A plastic base housing is split down its middle into two halves. This part gives the screws that hold the housing to its neighbours a lasting thread, and ties the halves together across the split.

- Datum: the split plane. One M5 screw enters at 30 mm on each side of it, through a 5.5 mm hole in the housing wall.
- The part slides into a lipped slot in each half. At 38 mm from the split the slot is 12.4 mm wide and 6.3 mm high, and it widens toward the split.
- A rib closes each slot 38.2 mm from the split.
- Each screw is tightened to 1 N m, a pull of about 1 kN.
- It must stay in place while the screws are started blind.
- Dry indoor use.
- 18,000 a year.

The thread has to take 1 kN again and again without help from the plastic, so the part is steel. Flat bar of 12 x 6 mm is a stock size that fits the slot as it comes: 0.4 mm free in width and 0.3 mm in height. The slot then stops the bar from turning, and no second nut or spanner is needed.

The length is 76 mm, which leaves 0.2 mm to the rib at each end. The ribs therefore place the holes under the housing's 5.5 mm holes. Two M5 threads lie 30 mm either side of the middle, each 8 mm from the end. The 6 mm thickness gives 1.2 diameters of thread.

Sawing, drilling and tapping in a jig need no form tool. Zinc plating of 8 µm is enough indoors. The bar is symmetrical, so it can go in either way round.

CAD program (CadQuery, mm):

```python
"""Nut bar. Its length runs along Z from one end at z = 0; the split plane lies at z = 38."""

import cadquery as cq

NUT_BAR, NUT_BAR_X = (76, 12, 6), 30  # tapped steel bars that lie across both shells, and their screws from the middle

length, width, height = NUT_BAR
result = (
    cq.Workplane("XY")
    .rect(width, height)
    .extrude(length)
    .cut(
        cq.Workplane("XZ", origin=(0, 0, length / 2))
        .pushPoints([(0, side * NUT_BAR_X) for side in (-1, 1)])
        .circle(5 / 2)
        .extrude(height, both=True)
    )
)
```
